This is the right frame wall of a tracked mower, 800 a year, holding track drive, deck lift and covers. With y rearward from the middle roller and z up from the floor, it meets a 50 mm square rail at z 272 to 322, a track beam with its top at z 152, 12 mm lift pins at (-315, 300) and (60, 300), and an 8 mm actuator pin at (-80, 367). The gearbox has a 56 mm neck at (139, 303), a 92 mm boss at (180, 370), and four M8 bolts 44 mm from the neck's axis, 75 and 150 degrees either side of the line to the boss. M6 cover screws sit at (-453, 290), (-412, 468), (-218, 537), (7, 552), (369, 552), (431, 529), (453, 445) and (453, 340). A lever's pin head sweeps through the wall from (-345, 356) to (-272, 347). No cover braces the top from y 23 to 272. The track pulls 2,100 N on the neck's axis, 93 mm outside the wall's outer face. A 5 mm S235 plate with the same gearbox openings is welded to the wall's inner face, from the rail's end at y 76 to the tail's bulkhead at y 274 and from z 144 to 435, and the gearbox bolts against it.

One flat sheet can locate every one of these interfaces, so I laser-cut the wall from 4 mm S235 and weld it into the frame. All holes come from one cut, which keeps the drive and lift axes in their places without drilling.

The pull bends the wall with 2,100 x 0.093 = 195 N m. The track pushes the beam's wheels up as it pulls the neck down, so this moment runs from the gearbox down to the beam, and the boss's wide opening lies above its path. Below the openings, over the 198 mm between the rail's end and the bulkhead, 4 mm alone would see 195,000 / (198 x 4² / 6) = 369 MPa, past the 235 MPa of S235. With the 5 mm plate behind it the wall takes 4³ / (4³ + 5³) = 34% of the moment and sees 125 MPa, and the plate 156 MPa. The neck's hole leaves 198 - 57 = 141 mm; if the whole moment crossed there, the wall would see 175 MPa and the plate 219 MPa, still under 235 but with little to spare. So the wall must not be used without that plate. The metal round the gearbox stays whole apart from its openings. The neck has 0.3 mm of clearance and centres the gearbox, although a 36 mm passage joins its hole to the boss's. The boss has 6 mm and touches nothing.

A front window starts at the rail's top edge, z 322, and gives the sweeping pin head free room. A second window behind it saves mass, and a post between them backs the actuator pin.

Where no cover braces the top, I fold a 30 mm flange inwards and turn its edge down 22 mm. It stiffens the edge and leaves no raw edge upwards. Round 4 mm reliefs at its ends keep the fold from tearing.

The part in build123d (millimetres):

```python
"""Side plate right."""

import math
from build123d import *

CLEAR = {3: 3.4, 4: 4.5, 5: 5.5, 6: 6.6, 8: 9, 10: 11, 12: 13}  # clearance holes by thread
PLATE_T = 4
NOSE_Y, TAIL_Y, TOP_Z = -466, 466, 565
NOSE_TOP, ARCH, CREASE = (NOSE_Y, 451), (-315, 541), (-140, TOP_Z)
ARCH_R = 780
BAY_FRONT, BAY_REAR = 23, 272
PANEL_TOP, PANEL_LOW = (414, TOP_Z), (TAIL_Y, 513)
TAIL_LOW_Z, SKIRT_Z, TOP_FLANGE = 290, 140, 30
SIDE_OUTLINE = [(NOSE_Y, 255, 14), (*NOSE_TOP, 4), (*ARCH, ARCH_R), (*CREASE, 4), (*PANEL_TOP, 4), (*PANEL_LOW, 4),
                (TAIL_Y, TAIL_LOW_Z - 2, 10), (345, 276, 8), (268, SKIRT_Z, 8), (-318, SKIRT_Z, 8), (-370, 242, 4)]
FRONT_WINDOW = [(-437, 322, 10), (-437, 431, 10), (-304, 510, 700), (-138, 533, 100), (-98, 533, 8), (-76, 384, 4), (-90, 378, 4), (-90, 322, 3)]
REAR_WINDOW = [(-72, 533, 8), (125, 533, 6), (33, 358, 12), (-46, 356, 8)]
SPARE_HOLES = [(66, 541), (216, 541)]
HOOD_SCREWS = [(-453, 290), (-412, 468), (-218, 537), (7, 552)]
TAIL_SCREWS = [(369, 552), (431, 529), (453, 445), (453, 340)]
LIP_Z = 543
SPROCKET = (139, 303)
MOTOR_AT = (180, 370)
BOSS_R = 46
NECK_R = 28
GEARBOX_BOLT_R = 44
MOTOR_OFFSET = math.dist(MOTOR_AT, SPROCKET)
MOTOR_ANGLE = math.degrees(math.atan2(MOTOR_AT[1] - SPROCKET[1], MOTOR_AT[0] - SPROCKET[0]))
GEARBOX_BOLT_ANGLES = (75, 150, -150, -75)  # from the line to the motor
PIVOT_Z = 300
PIVOTS_Y = (-315, 60)
PIVOT_D = 12
ROD_PIN_D = 8
PIN_PLAY = 0.2
ACTUATOR_PIN = (-80, 367)


def polar(r, angle, centre=(0, 0)):
    return centre[0] + r * math.cos(math.radians(angle)), centre[1] + r * math.sin(math.radians(angle))


def outline(corners):
    """The face inside corners (u, v) or (u, v, radius)."""
    ends, edges = [], []
    for before, corner, after in zip(corners[-1:] + corners[:-1], corners, corners[1:] + corners[:1]):
        p, r = Vector(*corner[:2]), corner[2] if len(corner) > 2 else 0
        a, b = (Vector(*before[:2]) - p).normalized(), (Vector(*after[:2]) - p).normalized()
        half = math.radians(a.get_angle(b)) / 2
        ends.append((p + a * (r / math.tan(half)), p + b * (r / math.tan(half))))
        if r:
            edges.append(Edge.make_three_point_arc(ends[-1][0], p + (a + b).normalized() * (r / math.sin(half) - r), ends[-1][1]))
    edges += [Edge.make_line(a[1], b[0]) for a, b in zip(ends, ends[1:] + ends[:1]) if (a[1] - b[0]).length > 1e-6]
    face = Face(Wire.combine(edges)[0])
    return face if face.normal_at().Z > 0 else -face


def shifted(corners, by):
    """An open line of corners, moved square to its right; the radii stay concentric."""
    ways = [(Vector(*b[:2]) - Vector(*a[:2])).normalized() for a, b in zip(corners, corners[1:])]
    out = []
    for corner, a, b in zip(corners, ways[:1] + ways, ways + ways[-1:]):
        p = Vector(*corner[:2]) + Vector(a.Y + b.Y, -a.X - b.X) * (by / (1 + a.dot(b)))
        out.append((p.X, p.Y, max(corner[2] + math.copysign(by, a.cross(b).Z), 2) if len(corner) > 2 else 0))
    return out


def folded(corners, thickness):
    """The section of a folded sheet: corners follow one face, and the metal lies to their right."""
    return outline(corners + shifted(corners, thickness)[::-1])


GEARBOX_BOLTS = [polar(GEARBOX_BOLT_R, MOTOR_ANGLE + a, SPROCKET) for a in GEARBOX_BOLT_ANGLES]


def gearbox_holes():
    """The opening for a gearbox's boss, the pilot for its neck, and its bolts' holes."""
    with BuildSketch() as holes:
        with Locations(*GEARBOX_BOLTS):
            Circle(CLEAR[8] / 2)
        with Locations(MOTOR_AT):
            Circle(BOSS_R + 6)
        with Locations(Location(SPROCKET, MOTOR_ANGLE)):  # behind the sprocket
            Circle(NECK_R + 0.3)
            Rectangle(MOTOR_OFFSET, 36, align=(Align.MIN, Align.CENTER))
    return holes.sketch


def make_side_plate_left():
    """Origin on the outer face, at floor level."""
    holes = gearbox_holes()
    bend, relief = 2 * PLATE_T, PLATE_T
    front, rear = BAY_FRONT + relief, BAY_REAR - relief
    with BuildPart() as plate:
        with BuildSketch(Plane.YZ):
            add(outline(SIDE_OUTLINE))
            add([outline(FRONT_WINDOW), outline(REAR_WINDOW)], mode=Mode.SUBTRACT)
            with Locations(((front + rear) / 2, TOP_Z)):
                Rectangle(BAY_REAR - BAY_FRONT, 2 * (bend + 1), mode=Mode.SUBTRACT)
            with Locations((front - relief / 2, TOP_Z - bend - 1), (rear + relief / 2, TOP_Z - bend - 1)):
                Circle(relief / 2, mode=Mode.SUBTRACT)
            with Locations(*HOOD_SCREWS, *TAIL_SCREWS, *SPARE_HOLES):
                Circle(CLEAR[6] / 2, mode=Mode.SUBTRACT)
            add(holes, mode=Mode.SUBTRACT)
            with Locations(*[(y, PIVOT_Z) for y in PIVOTS_Y]):
                Circle((PIVOT_D + 2 * PIN_PLAY) / 2, mode=Mode.SUBTRACT)
            with Locations(ACTUATOR_PIN):
                Circle((ROD_PIN_D + 2 * PIN_PLAY) / 2, mode=Mode.SUBTRACT)
        extrude(amount=-PLATE_T)
        with BuildSketch(Plane.XZ.offset(-rear)):
            add(folded([(-TOP_FLANGE, LIP_Z), (-TOP_FLANGE, TOP_Z, bend), (0, TOP_Z, bend), (0, TOP_Z - bend - 1)], PLATE_T))
        extrude(amount=rear - front)
    return plate.part


with BuildPart() as plate:
    add(make_side_plate_left().mirror(Plane.YZ))

result = plate.part
```
